A server's lid slides 10 mm forward before it lifts off. This lever, recessed in the lid, blocks that slide until a finger raises it. Sizes are from the front edge of the lid's opening and down from the lid's top face.

- Opening: 19 mm wide, 78 mm long. The housing under it is as wide inside, with its floor 10.8 mm down.
- Pivot: a 2 mm spring pin set crosswise, 5 mm back and 6.5 mm down, held by the housing.
- Fixed chassis post: 4.2 mm in diameter, 63.5 mm back on the centreline, its top 5.5 mm down. It stands through a slot in the housing floor, 6 mm wide, from 60.5 to 76.5 mm back.
- Lid sheet: 1.2 mm thick.
- The lever must turn up at least 60 degrees and lie no higher than the lid when shut.
- It holds a 4.5 kg lid against a jolt of 1 g, so 45 N.
- Yearly need: 1,000.

The lever has to fill a shallow slot and put a stop behind the post. A channel of 1.21 mm galvanised steel, laser-cut and bent, does both in one piece.

It is 18.4 mm wide, 0.3 mm clear on each side. Two side legs, 9.3 mm deep, carry the pivot holes. These are 2.2 mm, 0.1 mm clear all round, so the lever turns freely on the pin and drops shut by its own weight when the finger lets go. In holes of 2.0 mm, the pin's nominal size, the spring pin would grip the legs as well as the housing, and the lever would bind. At the rear a tail bends down to the housing floor, where it rests on both sides of the post's slot. Its front face stands 0.4 mm behind the post and overlaps it by 5.3 mm in height.

The tail is 13.6 mm wide, because it fits between the side bends. At 45 N it bends at about 45 × 5.7 / 3.3 mm³ = 78 MPa.

Behind the tail, 10.8 mm of the opening stays free for a fingertip. The top plate starts only 1.5 mm ahead of the pivot. Its front corner therefore swings past the lid's edge with about 0.5 mm to spare as the lever rises, the play on the pin included.

The model, in CadQuery:

```python
"""Lid lever. Its tail drops behind the fixed chassis post, so that the lid can't slide.

y runs back and z up. The front edge of the lid's opening is at y = 22, the lid's top face at z = HEIGHT.
"""

import cadquery as cq

SIDES = (-1, 1)
T = 1.21
BEND = 2 * T
CLINCH_D = 4.2
HEIGHT = 380.5
WELL_X = 9.5
WELL_Z = 368.5
LID_PIVOT, LID_CATCH_Y = (27, 374), 85.5

half, (y, z), tail = WELL_X - 0.3, LID_PIVOT, LID_CATCH_Y + CLINCH_D / 2 + 0.4 + T
start, bottom = y - 1.5, z - 2.8
length = tail - 4 - start

# Channel with its open side down
channel = (
    cq.Workplane("XY", origin=(0, start, bottom))
    .box(2 * half, length, HEIGHT - bottom, centered=(True, False, False))
    .edges("|Y and >Z")
    .fillet(BEND)
)
inside = (
    cq.Workplane("XY", origin=(0, start, bottom))
    .box(2 * (half - T), length, HEIGHT - T - bottom, centered=(True, False, False))
    .edges("|Y and >Z")
    .fillet(T)
)
lever = channel.cut(inside)

# Top strip, bent down at the tail
strip = (
    cq.Workplane("YZ")
    .polyline(
        [
            (tail, WELL_Z + T),
            (tail, HEIGHT),
            (y, HEIGHT),
            (y, HEIGHT - T),
            (tail - T, HEIGHT - T),
            (tail - T, WELL_Z + T),
        ]
    )
    .close()
    .extrude(half - BEND, both=True)
    .edges("|X and >Y and >Z")
    .fillet(BEND)
    .edges(cq.selectors.NearestToPointSelector((0, tail - T, HEIGHT - T)))
    .fillet(T)
)
lever = lever.union(strip)

# Ears and the pivot hole through them, 0.2 wider than the pin so that the lever turns freely
for s in SIDES:
    ear = cq.Workplane("XY", origin=(s * (half - T / 2), y - 1.5, z)).box(T, 3, 5.6)
    lever = lever.union(ear)
pivot = cq.Workplane("YZ").center(y, z).circle(2.2 / 2).extrude(half, both=True)

result = lever.cut(pivot)
```
